Six pipettes of 1.2 N each hang by their finger hooks from this top piece of a turning stand; handles are 22 to 28 mm across, and hooks are up to 20 mm wide and reach 18 to 22 mm inward to an end turned down 12 mm and up to 4 mm thick. It rests on six radial fins, midway between the pipettes, whose tops are the datum: they are 1.8 mm thick, thicken downward by 0.5° a side and end 37.8 mm from the axis, around a sleeve 31.3 mm across that rises 4.5 mm and continues as an M30 neck; a screwed knob 34 mm across presses down at 9 mm. Pipettes must come off sideways after at most 15 mm of lift, the piece must come off by hand for wiping with ethanol or dilute bleach, and 20,000 are made yearly.

Lift is limited, so the deck is flat and the hook's own 12 mm end is all that has to clear it. Each place has a round notch, 29 mm in diameter and 12.5 mm deep, that holds the handle sideways. About 11 mm further in, a 24 x 13.5 mm slot catches the hook's end. The slot's edges are rounded for the hook.

The disc is ABS, injection moulded, 133 mm across. A 2.5 mm deck with a 17 mm skirt and 1.2 mm webs is stiff without thick sections. Slots and centre hole are shut off in the mould, so nothing is drilled.

The deck's underside lies on the fins. A ring below it has six flared gaps with 0.3 mm of play, so the disc finds its angle by feel in any of six positions. A collar rises over the sleeve to give the knob its seat, and the knob's pressure goes down into the fins.

CAD program (build123d, mm):

```python
"""Hanger disc. It lies on the fins in any of six positions, and the knob clamps it there.

z = 0 is the skirt's lower edge; the fins' tops, the datum, are at z = 14.5.
"""

from math import radians, tan
from build123d import *

PLACES = 6
MIDWAY = 180 / PLACES  # fins lie midway between the notches
WALL = 2.5
INSIDE_ROUND = 0.8
DRAFT = 0.5  # long walls, ribs and bores
SKIRT_DRAFT = 1  # rims, skirts, slots and short walls
BASE_H = 31.5
BASE_Z = 1.5  # the feet keep the rim off the bench
COLUMN_H = 144
THRUST_T = 1
RING_CORNER = 1.2
NOTCH_D = 29
FIN_REACH = 38.5
FIN_T = 3.5  # at its foot; it thins by its draft
NECK_D = 30
DISC_D, DISC_H, DISC_Z, DISC_NOTCH_AT = 133, 17, 260, 68.5
DISC_CORNER, DISC_ROUND = 2.5, 1.8
SLOT_L, SLOT_W, SLOT_AT, SLOT_ROUND = 24, 13.5, 35.5, 0.5
COLLAR_D, COLLAR_H, COLLAR_ROUND = 44, 5, 1.2
SEAT_H, NECK_PLAY = 1.5, 0.4  # the knob shuts flush on the top of the collar's blend
KEY_RING_T, KEY_RING_H, KEY_PLAY, KEY_LEAD = 1.4, 5, 0.3, 10
WEB_T = 1.2  # webs from the fins' edges to the skirt
KNOB_D = 34
MOUTH_Z = BASE_Z + BASE_H
SHOULDER_Z = MOUTH_Z + COLUMN_H
ROTOR_Z = SHOULDER_Z + THRUST_T
FIN_H = DISC_Z + DISC_H - WALL - ROTOR_Z
UP = (Align.CENTER, Align.CENTER, Align.MIN)


def lean(height, angle=DRAFT):
    return height * tan(radians(angle))


def drafted(d, z0, z1, angle=DRAFT, mode=Mode.ADD):
    """A round of diameter d at z0 that narrows upward to z1; a negative angle widens it."""
    with Locations((0, 0, z0)):
        Cone(d / 2, d / 2 - lean(z1 - z0, angle), z1 - z0, align=UP, mode=mode)


def prism(outline, z0, z1, angle=DRAFT):
    """The same for any outline, which has its size at z0."""
    with BuildPart() as body:
        extrude(Plane.XY.offset(z0) * outline, amount=z1 - z0, dir=(0, 0, 1))
        draft(body.faces().filter_by(Axis.Z, reverse=True), Plane.XY.offset(z0), angle)
    return body.part


def circles_at(part, z):
    """The circular edges at height z, smallest first."""
    return part.edges().filter_by(GeomType.CIRCLE).filter_by_position(Axis.Z, z - 0.01, z + 0.01).sort_by(SortBy.RADIUS)


def notched(d, notch_at, height, inset=0, angle=SKIRT_DRAFT, corner=1):
    """A drafted disc with a round notch at each place: the outside and, inset by the wall, the hollow."""
    with BuildSketch() as outline:
        Circle(d / 2 - inset)
        with PolarLocations(notch_at, PLACES):
            Circle(NOTCH_D / 2 + inset, mode=Mode.SUBTRACT)
        fillet(outline.vertices(), corner)
    return prism(outline.sketch, 0, height, angle)


ceiling, collar = DISC_H - WALL, DISC_H + COLLAR_H
outside = notched(DISC_D, DISC_NOTCH_AT, DISC_H, corner=DISC_CORNER)
inside = notched(DISC_D, DISC_NOTCH_AT, ceiling, WALL, corner=RING_CORNER)
slot = prism(SlotOverall(SLOT_L, SLOT_W, rotation=90), ceiling, DISC_H, -SKIRT_DRAFT)
web_end = (DISC_D - WALL) / 2
web = prism(Rectangle(web_end - FIN_REACH, WEB_T), 0, ceiling, -DRAFT)
with BuildPart() as disc:
    add(outside)
    fillet(disc.edges().group_by(Axis.Z)[-1], DISC_ROUND)
    drafted(COLLAR_D, DISC_H, collar, SKIRT_DRAFT)
    drafted(KNOB_D + 2 * lean(SEAT_H), collar, collar + SEAT_H)
    fillet(circles_at(disc, collar) + [e for e in circles_at(disc, DISC_H) if e.is_closed], COLLAR_ROUND)
    with BuildPart(mode=Mode.SUBTRACT) as room:
        add(inside)
        fillet(room.edges().group_by(Axis.Z)[-1], INSIDE_ROUND)
    with PolarLocations((FIN_REACH + web_end) / 2, PLACES, MIDWAY):
        add(web)
    with BuildPart():  # a ring whose six flared gaps key on the fins
        drafted(COLLAR_D - 2 * WALL + 2 * KEY_RING_T, ceiling - KEY_RING_H, ceiling, -SKIRT_DRAFT)
        with BuildSketch(Plane.XY.offset(ceiling - KEY_RING_H)):
            with PolarLocations(COLLAR_D / 2 - WALL, PLACES, MIDWAY):
                Rectangle(3 * WALL, FIN_T - 2 * lean(FIN_H) + KEY_PLAY + 2 * lean(KEY_RING_H, KEY_LEAD))
        extrude(amount=KEY_RING_H, taper=KEY_LEAD, mode=Mode.SUBTRACT)
    drafted(COLLAR_D - 2 * WALL, ceiling - KEY_RING_H, collar - WALL, SKIRT_DRAFT, Mode.SUBTRACT)
    drafted(NECK_D + NECK_PLAY + 2 * lean(WALL + SEAT_H), collar - WALL, collar + SEAT_H, mode=Mode.SUBTRACT)
    fillet(circles_at(disc, collar - WALL), INSIDE_ROUND)
    with PolarLocations(SLOT_AT, PLACES):  # slots for the tips of the pipettes' finger hooks
        add(slot, mode=Mode.SUBTRACT)
    deck = disc.faces().filter_by(Axis.Z).filter_by_position(Axis.Z, DISC_H - 0.01, DISC_H + 0.01)[0]
    fillet([e for w in deck.inner_wires() if len(w.edges()) > 1 for e in w.edges()], SLOT_ROUND)

result = disc.part
```
